The idler wheel of a rubber track sits in a sliding fork, which a spring pushes to keep the track tight. This is one side of that fork.

Datum: the wheel's axle, and the track's middle plane.

1. Axle: 20 mm, standing still in the fork.
2. The wheel's hub and caps end 49 mm from the middle plane. A fixed guide cheek begins at 56.5 mm, and the fork slides along it.
3. The spring acts on a cross block 98 mm wide, 50 mm high and 15 mm thick, whose near face is 112 mm ahead of the axle.
4. The wheel's radius is 105 mm.
5. Spring force on the whole fork: up to 10.6 kN, shared by two sides.
6. Mud and stones; 600 pieces a year.

Only 7.5 mm is free between hub and cheek, and the fork has to slide there. A 6 mm plate leaves 1.5 mm for paint and dirt. S355, laser-cut, is ample: half the spring's force is 5.3 kN, and the section that it squeezes, between block and axle hole, is 50 × 6 = 300 mm², so it works at 18 MPa. The axle presses on its hole with 5,300 / (20 × 6) = 44 MPa.

The leg is 50 mm high, like the cross block, and runs 127 mm ahead of the axle to the block's far face. The weld can then follow the block's full 15 mm. At the axle the end is rounded to 25 mm radius, concentric with the hole.

The hole is 20.3 mm, so the axle slides through both legs by hand when the wheel is changed.

Left and right legs are the same flat piece.

The part in build123d (millimetres):

```python
"""Fork leg. The origin lies on the axle, in the middle of the plate's thickness, 52 mm from the track's middle plane; y points ahead to the cross block, z up."""

from functools import cache
from math import acos, sin, tan
from build123d import *

BRACKET = 6
FLANGE = 15
IDLER_Y = 210
AXLE_D = 20
FORK_WEB_Y = 322
X = (1, 0, 0)
Z = (0, 0, 1)
CUT = Mode.SUBTRACT


class Outline(BaseSketchObject):
    """A face through corners (u, v), or (u, v, radius) where they are round."""

    def __init__(self, *corners, mode=Mode.ADD):
        p, ends, edges = [Vector(*c[:2]) for c in corners], [], []
        for k, corner in enumerate(corners):
            r = corner[2] if len(corner) > 2 else 0
            back, on = (p[k - 1] - p[k]).normalized(), (p[(k + 1) % len(p)] - p[k]).normalized()
            half = acos(max(-1, min(1, back.dot(on)))) / 2
            ends.append((p[k] + back * (r / tan(half)), p[k] + on * (r / tan(half))))
            if r:
                edges.append(Edge.make_three_point_arc(ends[k][0], p[k] + (back + on).normalized() * (r / sin(half) - r), ends[k][1]))
        edges += [Edge.make_line(a[1], b[0]) for a, b in zip(ends, ends[1:] + ends[:1]) if (a[1] - b[0]).length > 1e-6]
        face = Face(Wire.combine(edges)[0])
        super().__init__(face if face.normal_at().Z > 0 else -face, mode=mode)


def at(point, way=Z, x=None):
    """A place whose z axis points the given way."""
    return Location(Plane(point, x_dir=x, z_dir=way))


@cache
def make_fork_leg():
    end = FORK_WEB_Y + FLANGE - IDLER_Y
    with BuildPart() as leg:
        with BuildSketch(Plane.YZ):
            Outline((-25, -25, 25), (end, -25), (end, 25), (-25, 25, 25))
            Circle((AXLE_D + 0.3) / 2, mode=CUT)
        extrude(amount=BRACKET / 2, both=True)
    return leg.part


def on(base, points, z=0, way=Z):
    """Places on a parent's plane."""
    return [base * at((*p, z), way, X) for p in points]


result = make_fork_leg()
```
